- Design the bearing on which a toy figure's head turns on its neck. It is fixed for good in the back of the head and shows from outside.
- Datum: the top of the neck's 9.5 mm collar, heights up the neck's axis.
- Neck pin, acetal: 7.4 mm journal to 11.5 mm, then a 45° cone to 6.5 mm. Two sprung pads at 22.6 to 23.2 mm span 7.2 mm when free, and each should be pressed in by about 0.25 mm. Hooks just above must catch on a flat face at 23 mm.
- Head: an ABS shell whose axis leans 50° from the neck's, through a point 12.8 mm forward and 30.7 mm up. Its pocket is a round-ended slot, 19.7 by 14.9 mm at the bottom and widening outward at 1° a side, with its floor 17.5 mm behind that point and its centre 3.8 mm toward the chin. An opening of 16.8 by 10.2 mm, centred 2 mm toward the chin, goes through the floor. The head's outside is a smooth surface that reaches 11.2 mm from the axis to the crown, 12.8 to each flank and 14.6 to the chin at 17.5 mm behind the point; 9.8, 10.6 and 10.6 mm at 20.3 mm; and 5.5 mm all round at 22 mm. It ends at 22.5 mm.
- A 20 N push on the face passes through it.
- 100,000 a year.

The shell is ABS, so an ABS bearing can be cemented into it. A foot of 19.6 by 14.8 mm fills the pocket with 0.05 mm all round for cement, and its back follows the head's outside so that it lies flush.

The bore does three jobs along its length. From 2.5 to 11.4 mm it is 7.5 mm wide and guides the journal with 0.1 mm of play. A 45° cone then takes the head's weight. Above that it narrows from 6.9 to 6.7 mm, where the pads rub, and ends in a flat face for the hooks. It never widens on the way up, so one polished pin forms it and draws out below.

Outside, the bearing is 13.2 mm across, with almost 3 mm of wall round the journal. Its upper part thins to a 9.4 mm sleeve that passes through the pocket's floor. Each side has a round dimple, 5 mm wide.

The model, in CadQuery:

```python
"""Knuckle. The neck's bearing, with a dimple in each side. Its bore lies askew to the rear shell's draw, so it is moulded apart and cemented in"""

import math
import cadquery as cq

TUBE_D = 9.5
DRAFT, TUBE_DRAFT = 1, 0.7
BORE_DRAFT = 0.5
LEAD_IN = 0.3
JOURNAL_D = 7.4
JOURNAL_TOP, JOURNAL_PLAY = 11.5, 0.1  # the journal carries side loads, and the cone at its top the thrust
PIVOT_D = 6.7
PIVOT_TOP = 23
KNUCKLE_D, KNUCKLE_AT, KNUCKLE_MOUTH = 13.2, 7.2, 2.5
KNUCKLE_TOP, SLEEVE_D = 20, 9.4
DIMPLE_D, DIMPLE_AT = 5, 5.2
EYE_AHEAD, EYE_ABOVE, POD_TILT = 12.8, 30.7, 50  # from the collar's top; the tilt is from the neck's axis
SEAM = -7.5
SEAM_DRAFT = 6
WAIST = (13.6, SEAM, 14.8, SEAM, 18.2, SEAM, 2.25)
SKULL = [
    WAIST,
    (12.4, -13, 14.4, -13, 17.8, -13, 2.25),
    (11.2, -17.5, 12.8, -17.5, 14.6, -17.5, 2.25),
    (9.8, -20.3, 10.6, -20.3, 10.6, -20.3, 2.25),
    (5.5, -22, 5.5, -22, 5.5, -22, 2.1),
    (1, -22.5, 1, -22.5, 1, -22.5, 2),
]
FOOT_X, FOOT_L, FOOT_W, FOOT_TOP = 3.8, 19.6, 14.8, -17.5  # the knuckle's foot, let flush into the back of the head


def tan(degrees):
    return math.tan(math.radians(degrees))


def turned(points):
    """A solid of revolution about Z through the corners (r, z)."""
    return cq.Workplane("XZ").polyline(points).close().revolve(360, (0, 0, 0), (0, 1, 0))


def ring(crown, crown_z, flank, flank_z, chin, chin_z, n, count=24):
    """A section round the pod through its crown, both flanks and its chin. n: 2 is an ellipse, more is fuller."""
    points = []
    for k in range(count):
        c, s = math.cos(k * math.tau / count), math.sin(k * math.tau / count)
        full = (abs(c) ** n + abs(s) ** n) ** (-1 / n)
        z = flank_z + (chin_z - crown_z) / 2 * c + ((chin_z + crown_z) / 2 - flank_z) * c * c
        points.append(cq.Vector((chin - crown) / 2 + (chin + crown) / 2 * c * full, flank * s * full, z))
    return cq.Wire.assembleEdges([cq.Edge.makeSpline(points, periodic=True, parameters=list(range(count + 1)))])


def eased(rows, between=3):
    """More sections, on curves that pass through the given ones, never overshoot them, and leave the first at the seam's draft."""
    steps = [math.dist(a[:6], b[:6]) for a, b in zip(rows, rows[1:])]
    rates = [[(v - u) / h for u, v in zip(a, b)] for a, b, h in zip(rows, rows[1:], steps)]
    first = [max(rate, -tan(SEAM_DRAFT) * abs(rates[0][1])) if i in (0, 2, 4) else rate for i, rate in enumerate(rates[0])]
    slopes = [first, *([2 * p * q / (p + q) if p * q > 0 else 0 for p, q in zip(a, b)] for a, b in zip(rates, rates[1:])), rates[-1]]
    out = []
    for k, h in enumerate(steps):
        for t in (i / between for i in range(between)):
            weights = ((1 + 2 * t) * (1 - t) ** 2, t * t * (3 - 2 * t), t * (1 - t) ** 2 * h, t * t * (t - 1) * h)
            out.append([sum(w * v for w, v in zip(weights, column)) for column in zip(rows[k], rows[k + 1], slopes[k], slopes[k + 1])])
    return [*out, rows[-1]]


def pod(rows):
    """A smooth solid through the sections."""
    return cq.Workplane(obj=cq.Solid.makeLoft([ring(*row) for row in eased(rows)]))


POD = cq.Location((EYE_AHEAD, 0, EYE_ABOVE), (0, 1, 0), POD_TILT)  # the head, seen from the collar's top


def foot():
    """The outline of the knuckle's foot, drawn out backward from a height with its draft."""
    return cq.Workplane("XY", origin=(FOOT_X, 0, FOOT_TOP)).slot2D(FOOT_L, FOOT_W).extrude(-TUBE_D, taper=-DRAFT)


def pivot_bore():
    """The knuckle's bore: the journal's bearing, the cone that carries the head, and the bore in which the neck pin's pads rub."""
    r, bore = (JOURNAL_D + JOURNAL_PLAY) / 2, PIVOT_D / 2
    mouth = [(0, KNUCKLE_MOUTH), (r + LEAD_IN, KNUCKLE_MOUTH), (r, KNUCKLE_MOUTH + LEAD_IN)]
    wide = bore + (PIVOT_TOP - JOURNAL_TOP) * tan(BORE_DRAFT)
    return turned([*mouth, (r, JOURNAL_TOP - JOURNAL_PLAY / 2), (wide, JOURNAL_TOP + JOURNAL_D / 2 - wide), (bore, PIVOT_TOP), (0, PIVOT_TOP)])


def above(location):
    """A block that takes away all that lies above a plane."""
    return cq.Workplane(cq.Plane(location)).box(60, 60, 30, centered=(True, True, False))


ball, sleeve = KNUCKLE_D / 2, SLEEVE_D / 2
knuckle = (
    cq.Workplane("XZ")
    .moveTo(0, KNUCKLE_MOUTH)
    .lineTo(math.sqrt(ball**2 - (KNUCKLE_AT - KNUCKLE_MOUTH) ** 2), KNUCKLE_MOUTH)
    .radiusArc((ball, KNUCKLE_AT), -ball)
    .lineTo(ball, KNUCKLE_TOP)
    .lineTo(0, KNUCKLE_TOP)
    .close()
    .revolve(360, (0, 0, 0), (0, 1, 0))
    .cut(above(POD * cq.Location((0, 0, FOOT_TOP))))
    .union(cq.Workplane(obj=pod(SKULL).intersect(foot()).val().moved(POD)))
    .union(turned([(0, KNUCKLE_AT), (sleeve + (PIVOT_TOP - KNUCKLE_AT) * tan(TUBE_DRAFT), KNUCKLE_AT), (sleeve, PIVOT_TOP), (0, PIVOT_TOP)]))
    .cut(above(cq.Location((0, 0, PIVOT_TOP))))
    .cut(pivot_bore())
)
for side in (1, -1):
    dimple = cq.Workplane(cq.Plane((0, side * DIMPLE_AT, KNUCKLE_AT), (1, 0, 0), (0, side, 0)))
    knuckle = knuckle.cut(dimple.circle(DIMPLE_D / 2).extrude(ball, taper=-DRAFT))

result = knuckle
```
